A hand-held finger exerciser rests in the player's palm or stands on a desk, and this part is the soft, non-slip surface between. It covers the base's underside, including the screw heads there, and must stay on without fasteners yet come off for repair. Measured down from the underside of the base's 105 x 22 mm round-ended flange, the base has a round-ended skirt of 100 x 17 mm, 6.6 mm deep, with a bead all round that stands 0.7 mm out, is 1.6 mm high and is centred 3.2 mm down. A hard squeeze on one key presses on it with 150 N. The exerciser is used indoors, and 100,000 are made a year.

Silicone is soft, grips a desk and stretches, so the pad can hold itself on. It is compression moulded, parted at its rim.

The pocket copies the skirt and its bead, but is moulded 1.2 mm shorter and 0.5 mm narrower, so the pad sits stretched and its groove closes on the bead. The groove is only 0.7 mm deep and peels off the mould's core.

The sole is 2 mm thick and the side wall mostly 2 to 3 mm. The outline is moulded 0.2 mm inside the flange's, before the pad is stretched. The sides lean in by 4 degrees to a 2.2 mm rounded edge, which is kinder to the palm.

Dots 0.4 mm high, 2.8 mm apart, cover both ends of the sole for grip. They are simple round pits in the mould's cavity.

CAD program (CadQuery, mm):

```python
"""Palm pad. Origin: the middle of its rim, which lies against the flange."""

from math import hypot, radians, tan
import cadquery as cq

LENGTH, DEPTH = 105, 22
DRAFT = 0.5
PALM_H, PALM_INSET, PALM_TAPER, PALM_EDGE = 8.6, 0.2, 4, 2.2
DOT_R, DOT_H, DOT_PITCH, DOT_FIRST, DOT_COLUMNS, DOT_ROWS = 0.9, 0.4, 2.8, 18, 11, 6
STRETCH_X, STRETCH_Y = 1.2, 0.5  # drawn as moulded: its pocket is so much smaller than the skirt
SKIRT_INSET = 2.5
SKIRT_H = 6.6
BEAD, BEAD_H, BEAD_Z = 0.7, 1.6, -3.2  # holds the palm pad
LOWER_EDGE = 0.5


def lean(height, angle=DRAFT):
    """How far a drafted wall moves in over its height."""
    return height * tan(radians(angle))


def stadium(inset, length=LENGTH, depth=DEPTH):
    """The outline of the flange, set in all round."""
    return cq.Workplane("XY").slot2D(length - 2 * inset, depth - 2 * inset)


def skirt(length=LENGTH, depth=DEPTH):
    """The outside of the base's skirt with its bead, which the palm pad is stretched over."""
    bead = (
        stadium(SKIRT_INSET - BEAD, length, depth)
        .extrude(BEAD_H / 2, both=True)
        .faces("|Z")
        .edges()
        .fillet(LOWER_EDGE)
        .translate((0, 0, BEAD_Z))
    )
    form = (
        stadium(SKIRT_INSET, length, depth)
        .extrude(-SKIRT_H, taper=DRAFT)
        .faces("<Z")
        .edges()
        .fillet(LOWER_EDGE)
    )
    return form.union(bead)


def palm_pocket():
    """The room in the palm pad before it is stretched."""
    return skirt(LENGTH - STRETCH_X, DEPTH - STRETCH_Y)


sole = DEPTH / 2 - PALM_INSET - lean(PALM_H, PALM_TAPER) - PALM_EDGE
grid = [(DOT_FIRST + i * DOT_PITCH, (j - (DOT_ROWS - 1) / 2) * DOT_PITCH) for i in range(DOT_COLUMNS) for j in range(DOT_ROWS)]
dots = [(x, y) for x, y in grid if hypot(max(x - (LENGTH - DEPTH) / 2, 0), y) < sole - DOT_R]
pad = (
    stadium(PALM_INSET)
    .extrude(-PALM_H, taper=PALM_TAPER)
    .faces("<Z")
    .edges()
    .fillet(PALM_EDGE)
    .cut(palm_pocket())
)
spheres = (
    cq.Workplane("XY", origin=(0, 0, DOT_R - DOT_H - PALM_H))
    .pushPoints([(side * x, y) for x, y in dots for side in (-1, 1)])
    .sphere(DOT_R)
)

result = pad.union(spheres)
```
